A motor with a plain 6 mm shaft drives a floating cam through a coupling insert. The hub joins shaft and insert and carries the stack. Heights count from the motor's mounting face, positive into the gear.

The cam lies from 2 to 6.8 mm and the insert from 6.8 to 8.3 mm. Both have 14.6 mm bores and must be free to shift 0.3 mm each way. Two lugs on the insert, 4.99 mm wide and 9.2 to 11.5 mm from the axis, rise to 9.8 mm. A washer 0.5 mm thick lies under the cam, and the stack must not slide off toward the motor. Screw heads turn above 15 mm. Below the face is a recess 30 mm wide and 9 mm deep, with a side window from 2 to 8 mm. The torque peaks at 0.95 Nm, and 3,000 hubs are made a year.

Free shift of 0.3 mm in a 14.6 mm bore gives a hub of Ø14. It is turned from C45, which is strong enough for under 1 Nm and taps well.

A flange of Ø23, 1.8 mm thick, closes the stack on the gear side, 0.2 mm above the insert. Two slots, 5 mm wide and open at the edge, take the lugs. Their straight sides begin 8.8 mm from the axis, so a lug shifted inward to 8.9 mm still misses the rounded corners. On the motor side a groove takes a standard 14 x 1 mm snap ring under the washer.

The hub reaches 7 mm below the face. Two M3 set screws at right angles sit 4.7 mm below it, in reach of the window. The peak puts 0.95/0.003 = 317 N on the shaft's surface. At 0.7 Nm each screw presses about 1.2 kN, and friction of 0.1 at points and bore holds about 400 N.

The model, in OpenSCAD:

```openscad
// Input hub; z = 0 is its end toward the motor, 7 mm below the motor's mounting face, and z points into the gear.

$fn = 96;
eps = 0.01;

M3 = [3, 0.5];
EDGE = 0.3;
FLEX_INNER_Z = 0.6;
FLEX_INNER_W = 4.2;
FLEX_SUNK = 0.4;
CAM_LIP_T = 0.6;
CAM_T = FLEX_INNER_W + CAM_LIP_T;
SLOT_W = 5;
SLOT_CORNER = 1.5;
INSERT_T = 1.5;
HUB_D = 14;
HUB_BORE = 6;  // 6 H7 for the motor's shaft
END_PLAY = 0.2;
HUB_FLANGE_D = 23;
HUB_FLANGE_T = 1.8;
HUB_SLOT_R = 7.3;
SET_Z = 2.3;
SET_ANGLES = [45, 135];
SNAP_T = 1;  // DIN 471 for a shaft of 14
SNAP_GROOVE_D = 13.4;
SNAP_GROOVE_W = 1.1;
RUB_T = 0.5;
RIM_Z = 8;
FLEX_Z = RIM_Z + FLEX_SUNK;
CAM_Z = FLEX_Z + FLEX_INNER_Z;
RUB_Z = CAM_Z - RUB_T;
SNAP_Z = RUB_Z - SNAP_T;
INSERT_Z = CAM_Z + CAM_T;
HUB_L = INSERT_Z + INSERT_T + END_PLAY + HUB_FLANGE_T;

flange_z = HUB_L - HUB_FLANGE_T;

module hub_body() {
    groove_top = SNAP_Z + SNAP_T;
    rotate_extrude()
        polygon([
            [HUB_BORE / 2 + EDGE, 0],
            [HUB_D / 2 - EDGE, 0],
            [HUB_D / 2, EDGE],
            [HUB_D / 2, groove_top - SNAP_GROOVE_W],
            [SNAP_GROOVE_D / 2, groove_top - SNAP_GROOVE_W],
            [SNAP_GROOVE_D / 2, groove_top],
            [HUB_D / 2, groove_top],
            [HUB_D / 2, flange_z],
            [HUB_FLANGE_D / 2, flange_z],
            [HUB_FLANGE_D / 2, HUB_L - EDGE],
            [HUB_FLANGE_D / 2 - EDGE, HUB_L],
            [HUB_BORE / 2, HUB_L],
            [HUB_BORE / 2, EDGE]
        ]);
}

module lug_slot() {
    translate([HUB_SLOT_R, -SLOT_W / 2, flange_z - eps])
        linear_extrude(HUB_FLANGE_T + 2 * eps)
            offset(r = SLOT_CORNER)
                offset(delta = -SLOT_CORNER)
                    square([HUB_D, SLOT_W]);
}

difference() {
    hub_body();

    // the insert's lugs slide here
    for (angle = [90, 270])
        rotate(angle)
            lug_slot();

    for (angle = SET_ANGLES)
        translate([0, 0, SET_Z])
            rotate([0, 90, angle])
                cylinder(d = M3[0], h = HUB_D);
}
```
